Bolts, bearings and other small parts get lost in a parts washer. We want an open container that holds them together under the stream, lets the degreaser run out, and lifts out with its contents.

It stands loose on a flat steel work surface, 810 x 500 mm, with 6 mm drain holes at 50 mm pitch. It should leave most of that surface free for larger work. With the washer shut there is 88 mm between the surface and the lowest crossbar of the lid, and the basket stays inside. In the middle the lid's stay comes down to about 50 mm above the surface, and at the right the spout is bent down lower still, so the basket stands at the left end.

Expect up to 5 kg of parts, wet alkaline degreaser all day, and bare or gloved hands on the edges. One per washer, 3,000 washers a year.

The lid sets the height: walls of 80 mm on feet of 3 mm leave 5 mm under the crossbar at the left end. Under the stay they would be 33 mm too high and would hold the lid open. A base of 140 x 240 mm then gives about 2.6 L and, with its rims, covers less than a tenth of the work surface.

It is a single piece of 1.2 mm DC01, laser-cut with its holes, pressed for its feet and folded up on four sides. At 5 kg the walls need no help from each other, so the corners are left unwelded, with a gap of about 0.3 mm and a bend relief of about 2.4 mm at the foot. Both are narrower than the drain holes, and they let liquid out.

The floor has 41 holes of 6 mm at 25 mm pitch. Anything thicker than 6 mm stays in. A floor without feet would have 45 holes, but would not drain quickly under the stream: flat on the work surface, at most 15 of them could meet holes below, and often none would. So four feet, 15 mm across, are pressed 3 mm down from the floor in place of the corner holes. The other 41 holes run freely, as the gap round the floor's edge, 760 x 3 mm, has about twice their area. The hollows of the feet keep back about 1 mL in all.

There is no handle, which would need headroom. The basket weighs about 0.9 kg and is gripped by its rims, so the edges are brushed round before bending and then powder coated. With 5 kg of parts it weighs 5.9 kg, and plain walls would be no safe hold for that: each hand carries 29 N, which on wet, slippery walls with a friction of 0.2 would take a pinch of about 72 N. So each 140 mm wall has its rim turned outward by 15 mm, with rounded corners, for the fingers to hook under. The rims add no height, and the walls stay closed: hand slots would let heaped parts wash out.

The model, in build123d:

```python
"""Basket."""

from build123d import *

SHEET = 1.2
SEAM = 0.2  # flanges stop this short of each other at a corner
LIP = 10
DRAIN_HOLE = 6
BASKET_PITCH = 25
BASKET_L = 140
BASKET_W = 240
BASKET_H = 80  # the walls, without the feet
FOOT_D = 15
FOOT_SOLE = 7  # wider than a hole in the work surface
FOOT_H = 3
RIM_OUT = 15
RIM_R = 10
UP = (Align.CENTER, Align.CENTER, Align.MIN)


def folded(t, length, *points):
    """A strip along x, bent about a middle line through points (y, z)."""
    with BuildPart() as strip:
        with BuildSketch(Plane.YZ):
            with BuildLine():
                FilletPolyline(*points, radius=1.5 * t)
            trace(line_width=t)
        extrude(amount=length / 2, both=True)
    return strip.part


def tab(t, length, reach):
    """A mitred tab on z = 0, turned toward +y from a wall that stands on y = 0."""
    with BuildPart() as part:
        add(folded(t, length, (t / 2, 3 * t), (t / 2, t / 2), (reach, t / 2)))
        chamfer(part.edges().filter_by(Axis.Z).group_by(Axis.Y)[-1], reach - 3 * t)
    return part.part


def pan(length, width, height, sides=(0, 90, 180, 270), lips=()):
    """A panel with flanges folded up. Sides are angles from the one at -y; those in lips are turned in again."""
    t = SHEET
    with BuildPart() as part:
        Box(length - 4 * t, width - 4 * t, t, align=UP)
        for side in sides:
            along, across = (width, length) if side % 180 else (length, width)
            with Locations(Rot(0, 0, side) * Pos(0, -across / 2)):
                add(folded(t, along - 4 * t, (t / 2, 3 * t), (t / 2, t / 2), (3 * t, t / 2)))
                with Locations((0, t / 2, 2 * t)):
                    Box(along - 2 * (t + SEAM), t, height - (4 if side in lips else 2) * t, align=UP)
                if side in lips:
                    with Locations(Pos(0, 0, height) * Rot(0, 180, 0)):
                        add(tab(t, along - 2 * (3 * t + SEAM), LIP))
    return part.part


def finger_rim(t, length, reach):
    """A rim on z = 0 with rounded corners, turned toward +y from a wall that stands on y = 0."""
    with BuildPart() as part:
        add(folded(t, length, (t / 2, 3 * t), (t / 2, t / 2), (reach, t / 2)))
        fillet(part.edges().filter_by(Axis.Z).group_by(Axis.Y)[-1], RIM_R)
    return part.part


length = BASKET_L
width = BASKET_W
height = BASKET_H
pitch = BASKET_PITCH
rim_length = length - 2 * (SHEET + SEAM)  # as long as the wall below it

with BuildPart() as part:
    with Locations((0, 0, FOOT_H)):  # the feet stand on z = 0
        add(pan(length, width, height))
    with GridLocations(pitch, pitch, round(length / pitch) - 1, round(width / pitch) - 1):
        Hole(DRAIN_HOLE / 2)
    for z, mode in ((0, Mode.ADD), (SHEET, Mode.SUBTRACT)):  # feet pressed down from the floor, in place of the corner holes
        with Locations((0, 0, z)), GridLocations(4 * pitch, 8 * pitch, 2, 2):
            Cone(FOOT_SOLE / 2, FOOT_D / 2, FOOT_H, align=UP, mode=mode)
    for side in (0, 180):  # the short walls end in rims turned outward, to lift the full basket by
        with Locations(Rot(0, 0, side) * Pos(0, width / 2 - SHEET, FOOT_H + height) * Rot(0, 180, 0)):
            Box(rim_length, 4 * SHEET, 2 * SHEET, align=UP, mode=Mode.SUBTRACT)
            add(finger_rim(SHEET, rim_length, SHEET + RIM_OUT))

result = part.part
```
